Two loose blades have to be joined to a drone's rotor shaft, so that they swing freely and can be changed one by one. Datum: shaft axis and the shaft's top end, z up.

- Shaft: 1.95 mm, with a flat 0.68 mm from the axis from z -4.6 to the top, and a 1.3 mm cross hole at z -3.4, square to the flat, for a 1.2 mm screw. The bush below ends at z -5.1.
- Blades: roots 2.2 mm thick with a 3.5 mm end radius and a 3.2 mm hole, pivoting 6.5 mm either side of the axis, mid-height at z 0.75. They swing 90° each way.
- A cap lies on top at z 1.9, held by a 1.4 mm screw through each pivot.

At 6,700 rpm each blade pulls outward with about 15 N. Torque is 9.4 mN m, lift 0.78 N. 120,000 a year.

The blades' pull sets the strength. On a 2.95 mm post with a screw hole, 15 N halfway up a 2.3 mm height gives about 7 MPa in bending, even without the cap's help. ABS carries that, takes tapping screws well and moulds cheaply.

The posts stand 0.1 mm taller than the blade roots. The cap is therefore pulled onto the posts and not onto the blades, which stay free. Three ribs and a block between the posts support the cap, with 0.2 mm left for the turning roots.

Below the 1.7 mm plate, a stem of 5.4 mm ends 0.25 mm above the bush. Its bore carries the shaft's flat and closes at the shaft's end, so the 1 mm cross hole lines up with the shaft's by itself. A flat on the stem seats the screw's head.

The part in CadQuery (millimetres):

```python
"""Hub. Origin on the shaft's axis, 29.2 mm below the shaft's top end; z up."""

import math
import cadquery as cq

DRAFT = 0.7
SMALL = dict(pilot=1.1, clear=1.6, well=3.0, boss=3.3)      # 1.4 mm tapping screw
BLADE_PIVOT = 6.5
SHAFT_D = 2
SHAFT_TO = 29.2
FLAT_FROM, FLAT_Y = 24.6, -0.68             # the flat that turns the hub's hole into line with the shaft's
HUB_FOOT = 24.35
HUB_PLATE = 27.1
HUB_SEAT = 28.8
HUB_TOP = 31.1
HUB_HALF, STEM_D, STEM_FLAT, POST_D, CROSS_Z = 3.4, 5.4, 2.4, 3, 25.8
ROOT_R = 3.5


def lean(height, angle=DRAFT):
    return abs(height) * math.tan(math.radians(angle))


def level(z):
    return cq.Workplane("XY", origin=(0, 0, z))


def peg(x, y, d, z0, z1, draft=DRAFT):
    """A round post or core pin from its root at z0 to its tip at z1, where it is d across."""
    way = cq.Vector(0, 0, math.copysign(1, z1 - z0))
    cone = cq.Solid.makeCone(d / 2 + lean(z1 - z0, draft), d / 2, abs(z1 - z0), cq.Vector(x, y, z0), way)
    return cq.Workplane(obj=cone)


def lead_in(x, y, d, z, way, size=0.3):
    """The chamfer at the mouth of a bore that starts at z and runs along way."""
    return cq.Workplane(obj=cq.Solid.makeCone(d / 2 + size, d / 2 - size, 2 * size, cq.Vector(x, y, z), cq.Vector(0, 0, way)))


def cross_hole():
    return cq.Workplane("XZ", origin=(0, 0, CROSS_Z)).circle(0.5).extrude(20, both=True)


def make_hub():
    """Its bore has the shaft's flat and stops on the shaft's end, so that the cross screw finds its hole."""
    middle = BLADE_PIVOT - ROOT_R - 0.2
    pivots = [(BLADE_PIVOT, 0), (-BLADE_PIVOT, 0)]

    plate = level(HUB_PLATE).slot2D(2 * BLADE_PIVOT + 2 * HUB_HALF, 2 * HUB_HALF).extrude(HUB_SEAT - HUB_PLATE, taper=1)
    stem = peg(0, 0, STEM_D, HUB_PLATE, HUB_FOOT).cut(
        level(HUB_FOOT).center(0, -STEM_FLAT - 0.8).rect(6, 1.6).extrude(HUB_PLATE - HUB_FOOT, taper=DRAFT)
    )
    core = level(HUB_SEAT).rect(2 * middle - 0.3, 3.8).extrude(HUB_TOP - HUB_SEAT, taper=DRAFT)
    ribs = (
        level(HUB_SEAT)
        .rarray(middle - 0.55, 1, 3, 1)
        .rect(1.1, 2 * HUB_HALF - 0.2)
        .extrude(HUB_TOP - HUB_SEAT, taper=DRAFT)
    )
    hub = plate.union(stem).union(core).union(ribs)
    for x, y in pivots:
        hub = hub.union(peg(x, y, POST_D - 0.05, HUB_SEAT, HUB_TOP))
    hub = hub.copyWorkplane(level(HUB_TOP)).pushPoints(pivots).hole(SMALL["pilot"])

    flat = [(FLAT_Y - 0.4, FLAT_FROM + 0.1), (FLAT_Y - 0.04, FLAT_FROM + 0.5), (FLAT_Y - 0.01, SHAFT_TO), (-SHAFT_D, SHAFT_TO), (-SHAFT_D, FLAT_FROM + 0.1)]
    bore = peg(0, 0, SHAFT_D - 0.04, HUB_FOOT, SHAFT_TO, 0.55).cut(
        cq.Workplane("YZ").polyline(flat).close().extrude(SHAFT_D, both=True)
    )
    return hub.cut(bore).cut(lead_in(0, 0, SHAFT_D, HUB_FOOT, 1, 0.2)).cut(cross_hole())


result = make_hub()
```
